Between motor and wheel we need a small driver, 80,000 a year. Put z along the axle, outward, with z = 0 at the wheel's mid-plane, where the driver's end bears on the hub.

The hub has a hexagonal socket, 6.96 mm across flats at z = −6.5 and narrowing 0.6° a side toward z = 0. Behind it a 9.3 mm round bore runs to z = −9.7. The motor shaft is 5.4 mm with two flats 3.7 apart. Its tip is at z = −10.7, and the gearbox face is at z = −19.7. A 2 mm screw runs along the axis from the wheel into the shaft and pulls everything together.

Torque reaches 80 N mm at stall, in both directions, and there must be no slack when the car reverses. The wheel carries up to 6 N. Pupils take it off and refit it.

No slack means light push fits at both ends, and refitting means a plastic that slides and springs back, so this is acetal, moulded.

The outer end is a hexagon, 7.0 mm across flats at its root and 6.7 mm long, with the hub's own 0.6° taper. It is 0.04 mm tight, and the axle screw draws it in until the end bears at z = 0. The inner end has a socket 8 mm deep with flats 3.66 mm apart, again 0.04 mm tight on the shaft. Stall torque presses on those flats with about 4 MPa at their edges, little for acetal. The socket ends 1 mm before the gearbox, so nothing rubs.

The round body is 9 mm across at its widest, with about 1.7 mm of wall round the shaft. It is widest at the socket's floor, z = −10.7, and tapers both ways. The mould's parting line and gate lie there, 1 mm outside the hub's bore, where a little flash does not spoil the fit. A 2.4 mm hole passes the screw, and the hexagon's tip and the socket's mouth have 0.4 mm chamfers.

The part in build123d (millimetres):

```python
"""Wheel coupling. Its own z = 0 is the end that bears on the outer hub half"""

from build123d import *

UP = (Align.CENTER, Align.CENTER, Align.MIN)
DOWN = (Align.CENTER, Align.CENTER, Align.MAX)
M2_HOLE = 2.4
SHAFT_D = 5.4
SHAFT_FLATS = 3.7
COUPLING_D = 9
COUPLING_AF = 7
COUPLING_GRIP = 0.04  # a push fit on the shaft's flats and in the hub, so that the wheel has no lost motion
COUPLING_TAPER = 0.6  # degrees, of the hexagon and of its socket: the wheel screw draws them together
COUPLING_HEX_L = 6.7
COUPLING_WEB = 10.7  # from its outer end to the motor shaft's tip
COUPLING_SOCKET = 8


def flatted(diameter, flats):
    """A circle with two flats along x."""
    with BuildSketch(mode=Mode.PRIVATE) as section:
        Circle(diameter / 2)
        Rectangle(diameter, flats, mode=Mode.INTERSECT)
    return section.face()


with BuildPart() as coupling:
    with BuildSketch(Plane.XY.offset(-COUPLING_HEX_L)):
        RegularPolygon(COUPLING_AF / 2, 6, major_radius=False)
    extrude(amount=COUPLING_HEX_L, taper=COUPLING_TAPER)
    chamfer(coupling.faces().sort_by(Axis.Z)[-1].edges(), 0.4)
    with Locations((0, 0, -COUPLING_WEB)):  # widest at the socket's floor, so that its parting line and gate lie outside the hub
        Cone(COUPLING_D / 2, COUPLING_D / 2 - 0.05, COUPLING_WEB - COUPLING_HEX_L, align=UP)
        Cone(COUPLING_D / 2 - 0.15, COUPLING_D / 2, COUPLING_SOCKET, align=DOWN)
    with BuildSketch(Plane.XY.offset(-COUPLING_WEB)):  # TT motor shaft, 5.4 with flats 3.7 apart
        add(flatted(SHAFT_D, SHAFT_FLATS - COUPLING_GRIP))
    extrude(amount=-COUPLING_SOCKET, mode=Mode.SUBTRACT)
    chamfer(coupling.faces().sort_by(Axis.Z)[0].inner_wires()[0].edges(), 0.4)
    Hole(M2_HOLE / 2)

result = coupling.part
```
